A folded sheet channel, 122 mm wide and 68 mm deep inside, with 2 mm inside bend radii, stands upright on a robot's base and houses weld terminals; it needs closing at top and bottom against spatter and dripping water. Taking the middle of the channel's inner back as datum, two of the lid's four M4 screws come down into the top closure at 43 mm to either side and 58.5 mm out, and any condensation has to leave at the bottom, where the lid's lip covers the outer 16.5 mm of the closure from below at a gap of 0.3 mm. Each robot has one such channel, and 300 robots are built a year, so 600 closures are needed.

One flat piece serves both ends. It is laser cut from 2 mm DC01, the same weldable sheet thickness as a light channel wall, to 122 × 68 mm. Its two inner corners are rounded to 2 mm, so they follow the channel's bends and leave no gap for the weld to bridge.

Two 5.4 mm holes lie 86 mm apart, 9.5 mm from the open edge. At the top they take pressed-in M4 nuts for the lid's screws, as the sheet is too thin to tap well. At the bottom the same holes stay empty, and condensation seeps out through them and the 0.3 mm gap behind the lid's lip. A second version without holes would save nothing and could be welded in at the wrong end.

CAD program (CadQuery, mm):

```python
"""Box end. The middle of the channel's inner back lies at x = -395, y = 2, and y runs out toward the open edge."""

import cadquery as cq

BOX_X = (-458, -332)
BOX_DEEP = 70
BOX_T = 2
BOX_LID_AT = BOX_DEEP - 9.5
CLINCH_HOLE = 5.4
BOX_END = [(BOX_X[0] + BOX_T, BOX_DEEP), (BOX_X[0] + BOX_T, BOX_T), (BOX_X[1] - BOX_T, BOX_T), (BOX_X[1] - BOX_T, BOX_DEEP)]
END_HOLES = [(BOX_X[0] + 20, BOX_LID_AT), (BOX_X[1] - 20, BOX_LID_AT)]  # for the lid's nuts on top; below they drain the box

result = (
    cq.Workplane("XY")
    .polyline(BOX_END)
    .close()
    .extrude(BOX_T)
    .edges("|Z and <Y")
    .fillet(BOX_T)
    .faces(">Z")
    .workplane(origin=(0, 0, BOX_T))
    .pushPoints(END_HOLES)
    .hole(CLINCH_HOLE)
)
```
